We need the piece that turns the corner from a robot's elbow joint to its forearm. Take the coupling face as z = 0, with the elbow axis as z and the joint on the +z side.

The joint offers a 116 mm disc with a centring spigot 89.88 mm across and 7 mm long. Ten M4 screws on a 100 mm circle reach 6 mm past the face. An M4 dog-point screw enters from outside at z = -4, on the -x side, to set the angle.

The forearm is a tube, 70 mm inside and 75 mm outside, that runs along +x at z = -53.85 and starts at x = 62. It is bonded on over 20 mm and located by a 4 mm dowel at x = 72, on the side toward the joint. Four wires must pass from joint to tube. The drive can apply 150 Nm. 60 a year.

The wires need a hollow quarter turn between two round ends of different size. Milling cannot reach round that bend, and 60 a year do not pay for a die, so it is sand-cast in A356 with a core.

The skin passes through circles that fan from the 116 mm face to the 75 mm tube, tight on the inside of the bend and full on the outside. The curved wall is 4.5 mm. Behind the coupling face the hollow narrows, which leaves metal for the ten threads, 8 mm deep, and the cross screw.

After casting, both ends are milled: a 90 mm recess, 8 mm deep so that the spigot does not bottom, and a 69.8 mm spigot for the tube with 0.1 mm for adhesive. That spigot has a 60.8 mm bore; 150 Nm there gives 11 MPa. The dowel's hole is reamed for a sliding fit. Paint covers the cast skin.

The model, in FreeCAD:

```python
"""Elbow counterpart."""

import math
import FreeCAD as App
import Part
from FreeCAD import Vector


class LARGE:
    """A named set of sizes."""

    r = 58
    branch = 68.35
    screw = 4
    screws = 10
    screw_r = 50
    screw_length = 10
    disc = 3.5
    pilot_r = 45


WRIST_OFFSET = 109.15
WRIST_DROP = 94.65
LEAD_IN = 0.4
SPIGOT = 7
ALIGN_ANGLE = 180
ALIGN_Z = -4
ALIGN_SCREW = (4, 10)
SLIDE_FIT = 0.02
STEP_BACK = LARGE.branch + WRIST_DROP - WRIST_OFFSET  # coupling face to the forearm's centre line
FOREARM_TUBE = (75, 2.5)
TUBE_LAP = 20
TUBE_PIN = (4, 8)
ELBOW_END = 62
ELBOW_LAND = 10
ELBOW_WALL = 4.5
PITCH = {2: 0.4, 3: 0.5, 4: 0.7, 5: 0.8, 6: 1, 8: 1.25, 12: 1.75}
X, Y, Z = Vector(1, 0, 0), Vector(0, 1, 0), Vector(0, 0, 1)


def polar(r, angle):
    return r * math.cos(math.radians(angle)), r * math.sin(math.radians(angle))


def circle_of(r, count, start=None):
    """Evenly spaced (x, y), by default half a pitch off the x axis."""
    return [polar(r, (180 / count if start is None else start) + 360 * k / count) for k in range(count)]


def turned(profile):
    """A closed outline of (r, z) corners, revolved about z."""
    points = [Vector(r, 0, z) for r, z in profile]
    return Part.Face(Part.makePolygon(points + points[:1])).revolve(Vector(0, 0, 0), Z, 360)


def tapped_hole(d, depth):
    """A blind thread from z = 0 down, and its core hole two pitches deeper."""
    core, end = (d - PITCH[d]) / 2, depth + 2 * PITCH[d]
    return turned([(0, 0), (d / 2, 0), (d / 2, -depth), (core, -depth), (core, -end), (0, -end - core * 0.364)])


def coupling_holes(j):
    return circle_of(j.screw_r, j.screws)


def coupling_depth(j):
    return j.screw_length - j.disc + 1.5


def align_thread(j):
    """Where a coupling's alignment screw crosses from the recess into the spigot."""
    x, y = polar(j.pilot_r - 1, ALIGN_ANGLE)
    return Part.makeCylinder(ALIGN_SCREW[0] / 2, j.r - j.pilot_r + 3, Vector(x, y, ALIGN_Z), Vector(x, y, 0))


def pilot_recess(j):
    """The recess that centres a coupling, from z = 0 down."""
    return turned([(0, 1), (j.pilot_r + LEAD_IN, 1), (j.pilot_r + LEAD_IN, 0), (j.pilot_r, -LEAD_IN), (j.pilot_r, -SPIGOT - 1), (0, -SPIGOT - 1)])


def pin_hole(over):
    """The pin that clocks and secures the bonded lap, from the tube's outside."""
    base = Vector(ELBOW_END + TUBE_LAP / 2, 0, FOREARM_TUBE[0] / 2 - STEP_BACK - TUBE_PIN[1] - 1)
    return Part.makeCylinder((TUBE_PIN[0] + over) / 2, TUBE_PIN[1] + 2, base, Z)


FOREARM_LAP_R = FOREARM_TUBE[0] / 2 - FOREARM_TUBE[1] - 0.1


def elbow_sections(wall):
    """Circles that fan through a quarter turn, from the coupling face to the forearm, between a tight inner and a full outer curve."""
    r, tube, end = LARGE.r, FOREARM_TUBE[0] / 2, ELBOW_END - 2
    spans = [((r, 0, z), (-r, 0, z)) for z in (4, -2)]
    for c, s in [polar(1, angle) for angle in range(15, 90, 15)]:
        spans.append(((end - (end - r) * c, 0, -2 - (STEP_BACK - tube - 2) * s), (end - (end + r) * c ** 0.9, 0, -2 - (STEP_BACK + tube - 2) * s ** 0.9)))
    spans += [((x, 0, tube - STEP_BACK), (x, 0, -tube - STEP_BACK)) for x in (end, ELBOW_END + 3)]
    sections = []
    for inner, outer in spans:
        inner, outer = Vector(*inner), Vector(*outer)
        across = inner - outer
        section = Part.Wire([Part.makeCircle(across.Length / 2 - wall)])
        section.Placement = App.Placement((inner + outer) * 0.5, App.Rotation(X, across))
        sections.append(section)
    return sections


def elbow_loft(wall, x_end, z_top):
    """The bend, cut off square at both ends."""
    loft = Part.makeLoft(elbow_sections(wall), True, False, False, 8)
    return loft.common(Part.makeBox(x_end + 150, 300, z_top + 200, Vector(-150, -150, -200)))


def elbow_room():
    """The cored hollow; it narrows behind the coupling face, where the threads are, and in the spigot."""
    room = elbow_loft(ELBOW_WALL, ELBOW_END - 5, -ELBOW_LAND - 3)
    mouth = Part.makeCone(LARGE.pilot_r - 2.5, LARGE.pilot_r - 1.5, ELBOW_LAND + 12, Vector(0, 0, -ELBOW_LAND - 6))
    bore = Part.makeCylinder(FOREARM_LAP_R - ELBOW_WALL, TUBE_LAP + 12, Vector(ELBOW_END - 6, 0, -STEP_BACK), X)
    return room.fuse(mouth).fuse(bore).removeSplitter()


spigot = turned([(0, 0), (FOREARM_LAP_R, 0), (FOREARM_LAP_R, TUBE_LAP - 1), (FOREARM_LAP_R - 1, TUBE_LAP), (0, TUBE_LAP)])
spigot.Placement = App.Placement(Vector(ELBOW_END, 0, -STEP_BACK), App.Rotation(Y, 90))

part = elbow_loft(0, ELBOW_END, 0).fuse(spigot).removeSplitter()
part = part.cut(elbow_room())
part = part.cut(pilot_recess(LARGE))
part = part.cut(align_thread(LARGE)).cut(pin_hole(SLIDE_FIT))
hole = tapped_hole(LARGE.screw, coupling_depth(LARGE))
for x, y in coupling_holes(LARGE):
    part = part.cut(hole.translated(Vector(x, y, 0)))

result = part
Part.show(result)
```
